Front housing of a generator controller, 20,000 a year, flame class V-0. The body passes a 174×126 door cutout; the bezel is 192×144. Millimetres, (x,y) from the bezel's centre, depth from its front.

Main board 166×118: front at 40.9, screws (±77,±53), 3.5 guide holes (±75,33), pushed forward with 100 N.
Display board 128×111: front at 13.35, screws (±60,-42), (±12,-22), (±46,3), (±46,50).
Switch stems, 3.5: (0,-42.5), (±24.25,-42.5), (±48.5,-42.5), (-24.25,-9.4), (48.5,16), (48.5,37.5).
LEDs, 3: (0,-29.3), (±24.25,-29.3), (±48.5,-29.3), (-24.25,-19.3), (-48.5,-19.3), (-51.7,16), (-51.7,37.5).
Pane 75×49×2 at (0,27), pressed with 100 N; LCD 80×54 behind, front at 7.35.
Keypad film, 0.65 with adhesive, covers all these; name strip 90×11 at (0,62).
Sponge gasket 6×6 round the body, squeezed a third.
Clamps at x ±45, both long sides: two 2 mm hooks, 19 apart, bearing at 25, 95 N each.
Rear cover's edge at 43.8, 0.3 clear of this piece, fitting one way only.

Two boards, a keypad and a door seal all locate on this piece, so I mould it in one from PC-ABS V0. The mould parts under the bezel's chamfer, and a slide on each long side forms the clamp slots.

The face is sunk 2 mm inside the rim, which shelters the film's edge. Behind the flange a groove 4.1 mm deep squeezes the 6 mm gasket by 32% before the skirt meets the door.

The walls run from 2 mm at the open end to 2.8 mm under the face. Round each slot I thicken them to 4.2 mm, which gives a hook 1.8 mm more to bear on; the plain wall there is 2.4 mm.

Four pillars and a row of ribs along each long wall take the push on the main board. Two pegs steer it in. Eight bosses hold the display board, and a ledge 3 to 4 mm wide carries the pane. A notch at x = 25 mm takes a lug on the cover, so the cover cannot be turned round.

The model, in FreeCAD:

```python
"""Housing, front upward: the bezel's front is at z = 71.5, so a depth in the brief is 71.5 - z."""

import FreeCAD as App
import Part
from FreeCAD import Vector
from math import cos, radians, sin, tan

PLUG_H = 17
HEADER_H = 12
FLANGE_W, FLANGE_L, FLANGE_T, FLANGE_R, CHAMFER, LAND, BLEND = 192, 144, 8.5, 7, 2.2, 0.2, 1  # bezel size of DIN 43700
BODY_W, BODY_L, BODY_R = 173, 125, 5  # for a door cutout of 174 x 126, which is smaller than the standard's
DEPTH, REAR_Z, COVER_H, SEAM = 47.5, 24, 3.7, 0.3
RIM_W, RIM_H, RIM_CORNER, RIM_R = 8, 2, 4, 2
NAME_W, NAME_L, NAME_R, NAME_Y, NAME_SINK, NAME_FRAME = 90, 11, 1, 62, 0.4, (96, 15)
NAME_CORE_Y, NAME_CORE_L = 57.8, 3.2
SLOT_W, SLOT_H, SLOT_Z, SLOT_PITCH, CLAMP_X = 2.5, 5, 49, 19, 45
WALL, FACE_T, SKIRT_T, GROOVE_DEPTH = 2, 3, 2.2, 4.1
DRAFT, BODY_DRAFT, RIB_DRAFT = 1, 0.75, 0.5
RIB_T, RIB_Y, RIB_PITCH = 1.2, 56.8, 30
PILLAR_D, PILLAR_GRID = 6, (154, 106)
BOSS_D = 6
PILOT_D = 2.4
BOSS_PILOT = 9.3
PILLAR_PILOT = 11
BOSSES = [(side * x, y) for x, y in ((60, -42), (12, -22), (46, 3), (46, 50)) for side in (-1, 1)]
SLOT_WALL, SLOT_PAD_W, SLOT_PAD_Z = 4.2, 5, 41  # the wall is thickened inside round each slot
PEG_D = 3
PEG_Z = 23.5
PEG_TIP = 2.5
PEG_TAPER = 20
PEGS = [(side * 75, 33) for side in (-1, 1)]
LIP_PLAY = 0.2
LUG_X, LUG_W, LUG_H = 25, 6, 2  # enters a notch in the far wall, so that the cover seats one way round only
SPACER_T = 0.4
FILM_PLAY = 0.3
KEY_RISE = 0.5
KEY_GAP = 0.25
KEY_PITCH = 24.25
KEY_Y = -42.5
KEY_W = 18.5
KEY_L = 17.5
SIDE_KEY_W = 13
SIDE_YS = (37.5, 16)
MODE_KEYS = {name: ((k - 2) * KEY_PITCH, KEY_Y, KEY_W, KEY_L) for k, name in enumerate(("stop", "auto", "manual", "test", "start"))}
SMALL_KEYS = {"breaker": (-KEY_PITCH, -9.4, SIDE_KEY_W, 10),
              "mute": (2 * KEY_PITCH, SIDE_YS[1], SIDE_KEY_W, SIDE_KEY_W),
              "scroll": (2 * KEY_PITCH, SIDE_YS[0], SIDE_KEY_W, SIDE_KEY_W)}
KEYS = MODE_KEYS | SMALL_KEYS  # x, y, width, length
KEY_PLACES = [key[:2] for key in KEYS.values()]
MODE_LAMP_Y, LINE_LAMP_Y, ALARM_LAMP_X = -29.3, -19.3, -51.7
LAMPS = ([(x, MODE_LAMP_Y) for x, *_ in MODE_KEYS.values()] + [(-k * KEY_PITCH, LINE_LAMP_Y) for k in (2, 1)]
         + [(ALARM_LAMP_X, y) for y in SIDE_YS])
LED_HOLE = 4
WINDOW_Y = 27
WINDOW_R = 1.5
VIEW_W = 67
VIEW_L = 43
PANE_W = 75
PANE_L = 49
PANE_PLAY = 0.3
SEAT_DEPTH, LEDGE_T = 2.3, 1.7  # room for 0.1 of adhesive under a pane that is 0.2 too thick
BOARD_T = 1.6
LCD_SIZE = (80, 54, 6)
SWITCH_H = 12
STEM_D = 3.5
TOP_Z = REAR_Z + DEPTH
FACE_Z, PARTING_Z, FLANGE_Z = TOP_Z - RIM_H, TOP_Z - CHAMFER, TOP_Z - FLANGE_T
GROOVE_Z, UNDER_Z, SEAM_Z = FLANGE_Z + GROOVE_DEPTH, FACE_Z - FACE_T, REAR_Z + COVER_H + SEAM
MAIN_Z = PLUG_H + HEADER_H
MAIN_TOP = MAIN_Z + BOARD_T
FILM_Z, LEDGE_Z = FACE_Z + SPACER_T, FACE_Z - SEAT_DEPTH - LEDGE_T
DISPLAY_TOP = FILM_Z + KEY_RISE - KEY_GAP - SWITCH_H
SEAM_INSET = (GROOVE_Z - SEAM_Z) * tan(radians(BODY_DRAFT))
SLOT_FLOOR = SLOT_Z - SLOT_H / 2
SLOT_PAD_Y = BODY_L / 2 - (GROOVE_Z - SLOT_FLOOR) * tan(radians(BODY_DRAFT)) - SLOT_WALL + (SLOT_FLOOR - SLOT_PAD_Z) * tan(radians(RIB_DRAFT))
PILLARS = [(x * PILLAR_GRID[0] / 2, y * PILLAR_GRID[1] / 2) for x in (-1, 1) for y in (-1, 1)]
SLOT_XS = [clamp + hook * SLOT_PITCH / 2 for clamp in (-CLAMP_X, CLAMP_X) for hook in (-1, 1)]


def rounded(width, length, radius, y=0):
    """Corners of a rounded rectangle: centre x, y, radius, and the outward normal's first and last angle."""
    signs = ((1, 1), (-1, 1), (-1, -1), (1, -1))
    return [(i * (width / 2 - radius), y + j * (length / 2 - radius), radius, 90 * k, 90 * k + 90)
            for k, (i, j) in enumerate(signs)]


def body_outline(inset):
    return rounded(BODY_W - 2 * inset, BODY_L - 2 * inset, BODY_R - inset)


def outline(corners, inset, z):
    """Closed wire through the corners, moved inward by the inset; a negative radius is an inside corner."""
    arcs = []
    for x, y, radius, first, last in corners:
        r = radius - inset
        points = [Vector(x + r * cos(radians(a)), y + r * sin(radians(a)), z)
                  for a in (first, (first + last) / 2, last)]
        arcs.append(Part.Arc(*points))
    edges = []
    for arc, following in zip(arcs, arcs[1:] + arcs[:1]):
        edges.append(arc.toShape())
        edges.append(Part.LineSegment(arc.EndPoint, following.StartPoint).toShape())
    return Part.Wire(edges)


def drafted(corners, z, height, draft):
    """Solid on the outline at z, which narrows by the draft over the height, up or down."""
    inset = abs(height) * tan(radians(draft))
    return Part.makeLoft([outline(corners, 0, z), outline(corners, inset, z + height)], True, True)


def cones(places, z, radius, height, draft):
    """Round pins that narrow by the draft from z over the height, up or down."""
    end = radius - abs(height) * tan(radians(draft))
    direction = Vector(0, 0, 1 if height > 0 else -1)
    return [Part.makeCone(radius, end, abs(height), Vector(x, y, z), direction) for x, y in places]


def rectangle(width, length, z):
    x, y = width / 2, length / 2
    return Part.makePolygon([Vector(-x, -y, z), Vector(x, -y, z), Vector(x, y, z), Vector(-x, y, z), Vector(-x, -y, z)])


def flared(places, width, length, height, draft, rotation=App.Rotation()):
    """Rectangular bars that widen by the draft, with sharp corners, from the places to the height."""
    spread = 2 * height * tan(radians(draft))
    bar = Part.makeLoft([rectangle(width, length, 0), rectangle(width + spread, length + spread, height)], True, True)
    bars = []
    for place in places:
        placed = bar.copy()
        placed.Placement = App.Placement(Vector(*place), rotation)
        bars.append(placed)
    return bars


def edges_at(shape, z):
    return [edge for edge in shape.Edges if all(abs(vertex.Z - z) < 0.01 for vertex in edge.Vertexes)]


def face_outline():
    """The sunken face inside the rim, which steps round the name strip's frame."""
    r = RIM_R
    x, y = FLANGE_W / 2 - RIM_W, FLANGE_L / 2 - RIM_W
    cut = RIM_CORNER + r * tan(radians(22.5))
    frame_x, frame_y = NAME_FRAME[0] / 2, NAME_Y - NAME_FRAME[1] / 2
    return [
        (x - r, y - cut, r, 0, 45),
        (x - cut, y - r, r, 45, 90),
        (frame_x + r, y - r, r, 90, 180),
        (frame_x - r, frame_y + r, -r, 180, 90),
        (r - frame_x, frame_y + r, -r, 90, 0),
        (-frame_x - r, y - r, r, 0, 90),
        (cut - x, y - r, r, 90, 135),
        (r - x, y - cut, r, 135, 180),
        (r - x, cut - y, r, 180, 225),
        (cut - x, r - y, r, 225, 270),
        (x - cut, r - y, r, 270, 315),
        (x - r, cut - y, r, 315, 360),
    ]


def front_openings():
    """Window seat, and holes for the stems and LEDs."""
    seat = drafted(rounded(PANE_W + 2 * PANE_PLAY, PANE_L + 2 * PANE_PLAY, WINDOW_R + PANE_PLAY, WINDOW_Y),
                   FACE_Z, -SEAT_DEPTH, DRAFT)
    view = drafted(rounded(VIEW_W, VIEW_L, WINDOW_R, WINDOW_Y), FACE_Z, LEDGE_Z - FACE_Z, RIB_DRAFT)
    stems = cones(KEY_PLACES, FACE_Z, STEM_D / 2 + 0.5, -FACE_T, RIB_DRAFT)
    leds = cones(LAMPS, FACE_Z, LED_HOLE / 2, -FACE_T, RIB_DRAFT)
    return [seat, view] + stems + leds


def clamp_slots(side, reach):
    """The four slots of one long wall, carried on outward by reach."""
    start = SLOT_PAD_Y - 0.3
    return flared([(x, side * start, SLOT_Z) for x in SLOT_XS], SLOT_W, SLOT_H, BODY_L / 2 + reach - start, DRAFT,
                  App.Rotation(Vector(1, 0, 0), -90 * side))


# Flange: chamfered rim, skirt and gasket groove
housing = drafted(rounded(FLANGE_W - 2 * LAND, FLANGE_L - 2 * LAND, FLANGE_R - LAND), PARTING_Z, CHAMFER, 45)
housing = housing.makeFillet(BLEND, edges_at(housing, TOP_Z))
housing = housing.fuse(drafted(rounded(FLANGE_W, FLANGE_L, FLANGE_R), PARTING_Z, FLANGE_Z - PARTING_Z, DRAFT))
housing = housing.cut(
    drafted(rounded(FLANGE_W - 2 * SKIRT_T, FLANGE_L - 2 * SKIRT_T, FLANGE_R - SKIRT_T), FLANGE_Z, GROOVE_DEPTH, DRAFT)
)

# Body
housing = housing.fuse(drafted(body_outline(0), GROOVE_Z, SEAM_Z - GROOVE_Z, BODY_DRAFT))
housing = housing.cut(drafted(body_outline(SEAM_INSET + WALL), SEAM_Z, UNDER_Z - SEAM_Z, RIB_DRAFT))
housing = housing.makeFillet(BLEND, edges_at(housing, UNDER_Z))

# Sunken face, and the name strip's seat, cored from behind
housing = housing.cut(drafted(face_outline(), TOP_Z, -RIM_H, DRAFT))
housing = housing.cut(
    drafted(rounded(NAME_W + 2 * FILM_PLAY, NAME_L + 2 * FILM_PLAY, NAME_R + FILM_PLAY, NAME_Y), TOP_Z, -NAME_SINK, DRAFT)
)
housing = housing.cut(
    drafted(rounded(NAME_W, NAME_CORE_L, NAME_R, NAME_CORE_Y), UNDER_Z - BLEND, BLEND + RIM_H, DRAFT)
)

# Pillars and wall ribs bear on the main board, and pegs pass through it
rib_h = UNDER_Z + RIM_H - MAIN_TOP
housing = housing.fuse(cones(PILLARS, MAIN_TOP, PILLAR_D / 2, rib_h, -RIB_DRAFT))
rib_places = [(k * RIB_PITCH, side * (RIB_Y + WALL), MAIN_TOP) for k in (-1.5, -0.5, 0.5, 1.5) for side in (-1, 1)]
housing = housing.fuse(flared(rib_places, RIB_T, 2 * WALL, rib_h, RIB_DRAFT))
for x, y in PEGS:
    length = BODY_W / 2 - WALL - abs(x)
    middle = x + length / 2 if x > 0 else x - length / 2
    housing = housing.fuse(flared([(middle, y, MAIN_TOP)], length, RIB_T, rib_h, RIB_DRAFT))
housing = housing.fuse(cones(PEGS, PEG_Z, PEG_D / 2, UNDER_Z - PEG_Z, -RIB_DRAFT))
housing = housing.fuse(cones(PEGS, PEG_Z, PEG_D / 2, -PEG_TIP, PEG_TAPER))

# Pads behind the slots
pad_places = [(x, side * (SLOT_PAD_Y + WALL * 0.75), SLOT_PAD_Z) for x in SLOT_XS for side in (-1, 1)]
housing = housing.fuse(flared(pad_places, SLOT_PAD_W, WALL * 1.5, UNDER_Z + RIM_H - SLOT_PAD_Z, RIB_DRAFT))

# Ledge under the pane, and bosses for the display board
housing = housing.fuse(drafted(rounded(*LCD_SIZE[:2], WINDOW_R, WINDOW_Y), LEDGE_Z, UNDER_Z - LEDGE_Z, -DRAFT))
housing = housing.fuse(cones(BOSSES, DISPLAY_TOP, BOSS_D / 2, UNDER_Z - DISPLAY_TOP, -DRAFT))
for z, places, depth in ((DISPLAY_TOP, BOSSES, BOSS_PILOT), (MAIN_TOP, PILLARS, PILLAR_PILOT)):
    housing = housing.cut(cones(places, z, PILOT_D / 2, depth, RIB_DRAFT))
housing = housing.cut(  # notch for the cover's lug
    flared([(LUG_X, BODY_L / 2, SEAM_Z)], LUG_W + 4 * LIP_PLAY, 4 * WALL, LUG_H, -DRAFT)
)
housing = housing.cut(front_openings()).cut(clamp_slots(-1, 1)).cut(clamp_slots(1, 1))

result = housing.removeSplitter()
Part.show(result)
```
